We need the conductor that joins a supply wire to the socket clip of a plug-in surge cartridge. Measure outward from the clip's centre, and up from the floor beneath it.

- The clip's base, about 8 x 8 mm, stands on the part.
- The terminal screw's axis is 20.1 mm out. There a cage, 8.3 mm wide inside, slips on from the outer end and lifts stranded copper up to 35 mm² against a face at 12.1 mm.
- A 2 mm bronze plate, 7.5 x 12.4 mm, is soldered on top over its whole face, centred on that axis, and takes the screw's reaction.
- Clamping force is 2.5 kN, or 3.5 kN at low friction. The wire mustn't creep out.
- Surge: 50 kA (8/20), or 35,000 A²s.
- Room: 8.4 mm wide, from -4.2 to 26.4 mm. The floor steps up 2.6 mm at 12.0 mm out.
- Ambient -40 to +70 °C.
- Quantity: 400,000 a year.

A low clip and a high clamping face call for a Z-shaped conductor. One strip of copper ETP, 7.5 x 1.2 mm, makes it without a joint. It is bent in a progressive die at an inner radius of one thickness, then tinned.

The width leaves 0.4 mm a side inside the cage. Heating doesn't limit the section: at the grooves 7.9 mm² remain, and the surge warms them by 35,000 x 0.0000172 / (7.9² x 0.00345) = 2.8 K.

Copper is soft, so the upper leg is flat under the whole bronze plate, which stiffens it against the clamping force. Three grooves, 0.2 mm deep, are coined across its underside below the screw, and bite into the wire.

The riser stands 0.2 mm inside the floor's step, so a pull on the wire goes into the housing and not into the clip. The lower leg is flat, and the clip is welded to it.

CAD program (build123d, mm):

```python
"""Line terminal. Y points outward and Z up; the clip's centre is at y = 14.5, and the floor beneath it at z = 6.6."""

from build123d import *

SCREW_Y = 34.6
SILL = 10.4
ENTRY = (8.3, 8.3)
TROUGH_Z = 6.6
BAR_T = 1.2
BAR_W = 7.5
LINE_FOOT = 10.5
RISER_Y = 25.7
TIP_Y = 40.8
TONGUE_Z = SILL + ENTRY[1]  # the upper leg's underside, which the wire is clamped against
SERRATION, SERRATIONS = (5.5, 0.8, 0.2), [SCREW_Y + 2.7 * i for i in (-1, 0, 1)]


def bent(path, thickness, radius, width, plane):
    """A strip along its centre line, with that inner radius at each bend."""
    with BuildPart() as strip:
        with BuildSketch(plane):
            with BuildLine():
                FilletPolyline(*path, radius=radius + thickness / 2)
            trace(line_width=thickness)
        extrude(amount=width / 2, both=True)
    return strip.part


def bar_path(foot):
    low, high = TROUGH_Z + BAR_T / 2, TONGUE_Z + BAR_T / 2
    return [(foot, low), (RISER_Y, low), (RISER_Y, high), (TIP_Y, high)]


foot = LINE_FOOT

with BuildPart() as terminal:
    add(bent(bar_path(foot), BAR_T, BAR_T, BAR_W, Plane.YZ))
    with Locations([(0, y, TONGUE_Z + SERRATION[2] / 2) for y in SERRATIONS]):  # coined grooves bite the wire
        Box(*SERRATION, mode=Mode.SUBTRACT)

result = terminal.part
```
